At both ends of a transformer winding, the edges of its two inner layers need a support that insulates and passes on end thrust.

- The layers are 8 thick together and lie on an oblong 122 x 192, corner radius 33. The support continues them endways, by up to 15.
- Four blocks, 12 wide, press on it at 23 either side of the middle, front and rear. In a short circuit each brings about 470 N, clamping included.
- At the upper end the winding's first lead crosses outward at the middle of the front. It is 4.9 wide and 3.7 thick, in sleeving 0.5 thick, its middle 7 beyond the turns. The same part should serve both ends.
- An air duct outside the layers must stay open.

The winding averages 190 °C, with hot spots of 220 °C. 18,000 a year.

Narrow plies of aramid paper, wound in with the layers and varnished, suit this place. They insulate at 220 °C, follow the oblong without a tool, and build up to exactly the thickness of the layers beside them.

The collar is 8 thick, like the two layers, so it supports their whole edge and leaves the duct free. At a block, 470 N on 12 × 8 mm is 4.9 MPa.

It is 12 high. The sleeved lead's top lies 7 + 1.85 + 0.5 = 9.4 beyond the turns, so the lead crosses within the collar's height.

The ring is open at the middle of the front by 6.9: the lead's 4.9, two walls of sleeving, and 0.5 of play on each side. The nearest block starts 17 from the middle, so the opening weakens no bearing place. At the lower end the same gap is simply unused.

CAD program (FreeCAD, mm):

```python
"""Primary collar."""

import FreeCAD as App
import Part
from FreeCAD import Vector

leg_w = 66
stack = 102
primary_strip = (4.9, 3.7)
margin = 12
wedge_gap = 6
tube_play, tube_t, tube_r = 1, 2, 6
half_build = 8
duct = 10
side_duct = 8
barrier_t = 1


def grown(outline, by, ends=0):
    """A coil outline (half width, half depth, corner radius) after a further build, drawn out at front and rear by a duct."""
    return outline[0] + by, outline[1] + by + ends, outline[2] + by


tube_in = (leg_w / 2 + tube_play, stack / 2 + wedge_gap, tube_r)
secondary_in = grown(tube_in, tube_t)
secondary_out = grown(secondary_in, 2 * half_build, duct)
barrier_in = grown(secondary_out, side_duct, duct - side_duct)
primary_in = grown(barrier_in, barrier_t)
lead_play = 0.5
sleeve_t = 0.5
h_lead_w = primary_strip[0]


def block(outline, high):
    """A coil outline filled and raised to a height."""
    x, y, r = outline
    box = Part.makeBox(2 * x, 2 * y, high, Vector(-x, -y, 0))
    return box.makeFillet(r, [e for e in box.Edges if e.BoundBox.ZLength > high / 2])


def butted(inner, t, gap, high):
    """A strip of thickness t laid once round a coil outline, its ends that far apart at the front."""
    ring = block(grown(inner, t), high).cut(block(inner, high))
    opening = Part.makeBox(gap, t + 2, high + 2, Vector(-gap / 2, -inner[1] - t - 1, -1))
    return ring.cut(opening)


high = margin

strip = butted(primary_in, half_build, h_lead_w + 2 * (sleeve_t + lead_play), high)

result = strip
Part.show(result)
```
